At each end of a small magnet rotor sits a part that closes the core and takes the balancing weight. The rotor turns at 3000 rpm and reaches 110 C.

- It is pressed onto a steel shaft seat of 22.05 mm and must still grip when hot.
- It seats flat on the core's end sheet, which has four pegs, 1.5 mm across and 0.3 mm high, at a 16 mm radius and a quarter turn apart.
- The magnets lie between radii of 18.8 and 21.8 mm and end almost flush with the core. The part lies across their ends and must not draw off their field.
- Balance is set by adding putty, at any angle.
- The rotor passes a 45 mm bore; in front, a collar on the shaft stands 2 mm from the core.
- Two a motor, 40,000 a year.

Steel across the magnets' ends would lead flux from pole to pole, so this is a ring of brass, stamped 2 mm thick and tumbled.

- The bore is reamed to 22 mm, 0.05 mm under the seat. Brass outgrows steel by about 0.016 mm over 90 K here, so most of the grip remains at 110 C.
- The 42 mm outside covers most of the magnets' ends and clears the 45 mm bore by 1.5 mm all round.
- Twelve 3 mm holes at a 16 mm radius do two jobs. Four clear the end sheet's pegs, and all can take putty, at 30 degree steps.
- A full hole holds 14 mm³. With putty of 3 g/cm³, six neighbouring holes correct about 2.6 g mm. That is little, so the magnets must be matched in weight.

CAD program (FreeCAD, mm):

```python
"""Balance ring. Pressed home on the core, whatever its length. Its holes take the end sheet's interlocks, and balancing putty."""

import FreeCAD as App
import Part
from FreeCAD import Vector

teeth = 12
core_bore = 22
ring_d, ring_t, ring_hole_d, ring_hole_r = 42, 2, 3, 16  # balance rings

ring = Part.makeCylinder(ring_d / 2, ring_t).cut(Part.makeCylinder(core_bore / 2, ring_t))

hole = Part.makeCylinder(ring_hole_d / 2, ring_t, Vector(ring_hole_r, 0, 0))
holes = [hole.rotated(Vector(0, 0, 0), Vector(0, 0, 1), i * 360 / teeth) for i in range(teeth)]

result = ring.cut(holes)
Part.show(result)
```
